- This plate carries the fixed half of a gimbal's roll motor and joins the two sides of its mast.
- Datum: the roll axis, z up, x across.
- Motor: Ø27.5, with a Ø24 face and M3 threads at x = ±9.5 and z = ±8. The shaft end and its Ø6 clip stand 1.7 out of the face and turn.
- Mast sides: 2 thick, inner faces at x = ±10.5, with slots 2.1 wide. The slots are 7.5 high at z = 28.4 and 5.3 high at z = 41.2.
- Two M3 bolts pass through at x = 0, z = 26 and z = -19. They hold circuit-board supports behind; the lower one also ties in a guard plate in front.
- Load: 0.70 N m tipping the motor forward in a 5 g landing, and 0.066 N m of motor torque.
- Keep it light and cheap. Dry outdoor use.
- 2,000 a year.

Tipping is the load that matters, because it bends this plate across its thin direction.

The plate is 2 mm phenolic laminate, routed in one outline. A round head, Ø27.5, backs the whole motor face. The Ø9 centre hole clears the turning clip by 1.5 mm all round.

The neck is 21 mm wide and fills the space between the mast sides. If it took the full 0.70 N m alone, its section at the bolt hole, (21 - 3.2) × 2² / 6 = 12 mm³, would see 59 MPa. That is about half the laminate's strength, and the lower bolt shares the load with the guard plate. It is still the part's softest place.

Four tabs, 7.4 and 5.2 mm high, reach 2 mm into the sides and are bonded. Spreading them over two heights resists the tipping. An 8.4 mm wide ear below carries the lower bolt, and 3 mm fillets blend neck and ear into the head.

The part in CadQuery (millimetres):

```python
"""Roll stator plate, drawn flat about the roll axis: x is across, y here is the brief's z (up), and the thickness runs along z here."""

import math

import cadquery as cq

PLATE = 2
TAB_CORNER = 0.4
RELIEF, RELIEF_INSET = 0.9, 0.25  # drilled into square inside corners, so that tabs seat
M3_CLEAR = 3.2
STATOR_HOLES = [(9.5, 0), (-9.5, 0), (0, 8), (0, -8)]  # 16 x 19 M3 motor face
CLIP_HOLE = 9
ROLL_CAGE_RADIUS, ROLL_SEAT_D = 19, 27.5
NECK = 21
MAST_TABS = [(28.4, 7.4), (41.2, 5.2)]  # middle, height
BOARD_HOLES = 45
BOARD_RISE = BOARD_HOLES / 2 - ROLL_CAGE_RADIUS
BAR_WIDTH = 8.4
BAR_LEVELS = (BOARD_RISE + BOARD_HOLES / 2, BOARD_RISE - BOARD_HOLES / 2)


def square_corners(tabs):
    """The sharp inside corners between neck and tabs, each moved to where its relief is drilled."""
    top = tabs[-1][0] + tabs[-1][1] / 2
    return [
        (side * (NECK / 2 + RELIEF_INSET), middle + end * (height / 2 + RELIEF_INSET))
        for middle, height in tabs
        for end in (-1, 1)
        if middle + end * height / 2 < top - 1e-6
        for side in (-1, 1)
    ]


def mast_web(diameter, tabs):
    """A round head about the roll axis, with an ear below for the lower bolt and a neck that is tabbed into both mast sides."""
    top = tabs[-1][0] + tabs[-1][1] / 2
    neck = cq.Workplane("XY").center(0, top / 2).rect(NECK, top).extrude(PLATE)
    ear = cq.Workplane("XY").slot2D(2 * ROLL_CAGE_RADIUS + BAR_WIDTH, BAR_WIDTH, 90).extrude(PLATE)
    web = (
        cq.Workplane("XY")
        .circle(diameter / 2)
        .extrude(PLATE)
        .union(neck)
        .union(ear)
        .edges("|Z")
        .filter(
            lambda e: abs(math.hypot(e.Center().x, e.Center().y) - diameter / 2) < 1e-4
            and abs(e.Center().y) > 1
        )
        .fillet(3)
    )
    for middle, height in tabs:
        tab = (
            cq.Workplane("XY")
            .box(NECK + 2 * PLATE, height, PLATE, centered=(True, True, False))
            .edges("|Z")
            .fillet(TAB_CORNER)
            .translate((0, middle, 0))
        )
        web = web.union(tab)
    return (
        web.faces(">Z")
        .workplane(origin=(0, 0, PLATE))
        .pushPoints([(0, -ROLL_CAGE_RADIUS)])
        .hole(M3_CLEAR)
    )


result = (
    mast_web(ROLL_SEAT_D, MAST_TABS)
    .faces(">Z")
    .workplane(origin=(0, 0, PLATE))
    .pushPoints(square_corners(MAST_TABS))
    .hole(RELIEF)
    .pushPoints([(0, 0)])
    .hole(CLIP_HOLE)
    .pushPoints(STATOR_HOLES + [(0, BAR_LEVELS[0])])
    .hole(M3_CLEAR)
)
```
